- Gathers touch on the pad of a soft robot fingertip and presses it onto a light guide, which reads the force.
- Datum: centre of the fingertip's ball, which has a radius of 9 mm, with the axis toward the middle of the pad.
- The guide is soft silicone, 3 x 3 mm, round a 1 x 1 mm core of clear polyurethane rubber, and crosses the axis at a right angle. Its centre is 2.0 mm out along the axis and 0.6 mm to one side, its section turned by 15 degrees.
- The plate must stay on the guide while platinum silicone is poured round both.
- Nothing may stand out of the ball.
- Load: up to 2 N, the weight of the whole payload on one fingertip.
- Fifty a year.

Soft rubber would spread a light touch until the guide hardly felt it. A stiff resin plate carries it across. Its cap is 11.5 mm wide and 1 mm thick, cut from the ball itself, so it lies flush with the pad. A 2 mm square stem leads to a foot that bears on 2 x 3 mm of guide. The cap's 104 mm2 thus press on 6 mm2, and 2 N give 0.33 MPa there.

Two hooks reach round the guide with 0.6 mm of room on each side. Their barbs catch 0.6 mm under each edge; the soft guide squeezes past them and needs no glue. Foot and hooks are turned by 15 degrees to sit square on it.

The plate is printed on its side, so that stem and hooks lie along the layers. It is washed, fully post-cured and sealed with a thin coat of clear acrylic lacquer, since even cured resin can keep platinum silicone from setting. One plate of each batch is first tried in a little of the silicone.

The model, in build123d:

```python
"""Tip plate."""

import functools
from build123d import *

UP = (Align.CENTER, Align.CENTER, Align.MIN)
DIGIT_R = 9
GUIDE = 3
GUIDES = {"top": (3.2, 4.9), "middle": (5.4, -0.4), "bottom": (6.9, -6.9)}  # x and y of the legs
LEAN, LEAN_R, LEAN_SHORT_OF_TIP = 30, 12, 20  # the long guide's bow leans toward the back, over knees wide enough to keep its light in
PAD_D, PAD_T, PAD_LEAN = 11.5, 1, 45  # tip plate
STEM_W, HOOK_T, HOOK_GAP, HOOK_BARB = 2, 1.2, 0.6, 0.6


def lean_place(free):
    """The plane of the long guide's bow: the origin at the bow's centre, Z toward its crown."""
    y = GUIDES["bottom"][1]
    return Pos(0, y + LEAN_R, free - LEAN_SHORT_OF_TIP) * Rot(-LEAN, 0, 0) * Pos(0, -LEAN_R, 0)


def tip_place(free):
    """The centre of the fingertip's ball, Z toward the middle of the pad."""
    return Pos(0, 0, free - DIGIT_R) * Rot(PAD_LEAN, 0, 0)


@functools.cache
def make_tip_plate():
    """A cap flush with the pad. Its stem bears on 2 x 3 mm of the long guide, and two hooks keep the guide under it."""
    crown = (tip_place(0).inverse() * lean_place(0) * Pos(0, 0, GUIDES["bottom"][0])).position
    on_guide = Pos(crown.Y, crown.Z) * Rot(0, 0, PAD_LEAN - LEAN)
    inner, outer, face = GUIDE / 2 + HOOK_GAP, GUIDE / 2 + HOOK_GAP + HOOK_T, GUIDE / 2
    half = [(face, face), (face, face + HOOK_GAP), (inner, face + HOOK_GAP), (inner, -face), (face - HOOK_BARB, -face),
            (face - HOOK_BARB, -face - HOOK_T / 2), (inner, -face - HOOK_T), (outer, -face - HOOK_T), (outer, outer)]
    foot = (on_guide * Pos(0, inner)).position
    with BuildPart() as plate:
        Sphere(DIGIT_R, rotation=(90, 0, 0))
        Sphere(DIGIT_R - PAD_T, rotation=(90, 0, 0), mode=Mode.SUBTRACT)
        Cylinder(PAD_D / 2, 2 * DIGIT_R, align=UP, mode=Mode.INTERSECT)
        with BuildSketch(Plane.YZ):
            with Locations(on_guide):
                Polygon(*half, *[(-y, z) for y, z in reversed(half)], align=None)
            with Locations(foot):
                Rectangle(STEM_W, DIGIT_R - PAD_T / 2 - foot.Y, align=(Align.CENTER, Align.MIN))
        extrude(amount=STEM_W / 2, both=True)
    return plate.part


result = make_tip_plate()
```
